A valve's hollow upper shaft, 62 mm outside and 52.5 mm inside, needs a part that closes its top and carries the drive's push and pull of 3.6 kN. With the shaft's rim as zero and heights upward, the shaft is threaded M54x1.5 to 12.5 mm deep; a spring inside presses a ring upward, whose top stands at -23 mm with the valve closed and at -20 mm with it open, and which must be caught with about 1 kN before the valve's central rod is fitted. A drive tube stands on the part from 12 to 286 mm, with a bore of 21 mm at its foot and 20.2 mm higher up, and is held down by an M20x1.5 nut, 18 mm high, tightened with 40 N m, while the rod, up to 13 mm thick, slides through the middle.

Lid and stem are one piece of 316L, 322 mm long. From 62 mm bar it would start at 7.8 kg and mostly become chips, so it is die forged with the lid on its end, then turned and gun drilled.

A 52.4 mm pilot and the shoulder on the rim set the lid true, and the M54x1.5 thread takes the load. The plug reaches down to -17 mm, so it clears the spring's ring by 3 mm with the valve open, and catches it 6 mm above its closed place.

The stem is 20 mm outside with a 14 mm bore, which clears the rod by 0.5 mm a side. At the M20 thread about 117 mm² remain. The nut's 40 N m pull with roughly 40 / (0.2 × 0.02) = 10 kN, or 85 N/mm², which also exceeds the drive's 3.6 kN.

A 20.9 mm seat centres the tube's foot. Two flats, 30 mm apart on the lid's boss, hold the stem while the nut is tightened.

The part in FreeCAD (millimetres):

```python
"""Upper stem."""

import math

import FreeCAD as App
import Part
from FreeCAD import Vector

SLIP = 0.1
EDGE, LEAD = 0.5, 1.5  # broken edge, lead-in
BROKEN = -EDGE  # the chamfered corner of a half section
FINE_PITCH = 1.5
BALANCER_D = 62
BALANCER_TOP_Z = 365
BALANCER_BORE = 52.5
LID_Z, LID_PLUG, LID_BOSS_D, LID_BOSS_Z, LID_FLATS = 360, 17, 35, 372, 30
LID_THREAD_D = BALANCER_BORE + FINE_PITCH
LID_THREAD_LENGTH = 11
STEM_D, STEM_BORE, STEM_SEAT_D, STEM_SEAT_Z = 20, 14, 21, 384
PISTON_TUBE_TOP_Z = 646
CAM_NUT_H = 18
STEM_TOP_Z = PISTON_TUBE_TOP_Z + CAM_NUT_H + 1


def outline(points, datum=0):
    """A half section through (radius, height), with the height datum at its origin. A third size rounds that square corner or, if negative, chamfers it."""
    corners = [Vector(0, p[0], p[1] - datum) for p in points]
    edges, ends = [], []
    for i, corner in enumerate(corners):
        size = points[i][2] if len(points[i]) == 3 else 0
        back = (corners[i - 1] - corner).normalize()
        ahead = (corners[(i + 1) % len(corners)] - corner).normalize()
        first, last = corner + back * abs(size), corner + ahead * abs(size)
        if size > 0:
            middle = corner + (back + ahead) * (size * (1 - math.sqrt(0.5)))
            edges.append(Part.Arc(first, middle, last).toShape())
        elif size < 0:
            edges.append(Part.LineSegment(first, last).toShape())
        ends.append((first, last))
    for i in range(len(ends)):
        edges.append(Part.LineSegment(ends[i - 1][1], ends[i][0]).toShape())
    return Part.Face(Part.Wire(Part.sortEdges(edges)[0]))


def band(bore, outside, z, height):
    """The half section of a plain ring or groove."""
    return outline([(bore / 2, z), (outside / 2, z), (outside / 2, z + height), (bore / 2, z + height)])


def relief(d, pitch, z):
    """The half section of the groove that an outside thread ends in, from z upward (DIN 76 B)."""
    return band(d - 1.5 * pitch, d + 1, z, 2 * pitch)


def flats(across, z, height):
    """What two spanner flats take away, on the sides of +y and -y."""
    side = Part.makeBox(across, 0.15 * across, height, Vector(-across / 2, across / 2, z))
    return Part.makeCompound([side, side.mirror(Vector(0, 0, 0), Vector(0, 1, 0))])


def revolve(face):
    """The full turn of a half section about the z axis."""
    return face.revolve(Vector(0, 0, 0), Vector(0, 0, 1), 360)


# The lid of the balancer with the hollow stem. It is pressed down on the spring and screwed in, in locking compound; its pilot and shoulder set it true
bore, pilot, balancer, boss, stem = STEM_BORE / 2, (BALANCER_BORE - SLIP) / 2, BALANCER_D / 2, LID_BOSS_D / 2, STEM_D / 2
seat, thread, start = (STEM_SEAT_D - SLIP) / 2, LID_THREAD_D / 2, LID_Z - LID_THREAD_LENGTH
part = revolve(outline([
    (bore, LID_Z - LID_PLUG), (pilot, LID_Z - LID_PLUG, BROKEN), (pilot, start), (thread, start + thread - pilot), (thread, LID_Z),
    (balancer, LID_Z), (balancer, BALANCER_TOP_Z - 4),
    (balancer - LEAD, BALANCER_TOP_Z), (boss, BALANCER_TOP_Z), (boss, LID_BOSS_Z, BROKEN), (seat, LID_BOSS_Z, 1),
    (seat, STEM_SEAT_Z), (stem, STEM_SEAT_Z + LEAD), (stem, STEM_TOP_Z, -1), (bore, STEM_TOP_Z)], LID_Z))
part = part.cut(revolve(relief(LID_THREAD_D, FINE_PITCH, -2 * FINE_PITCH)))
part = part.cut(flats(LID_FLATS, BALANCER_TOP_Z + EDGE - LID_Z, LID_BOSS_Z - BALANCER_TOP_Z))

result = part.removeSplitter()
Part.show(result)
```
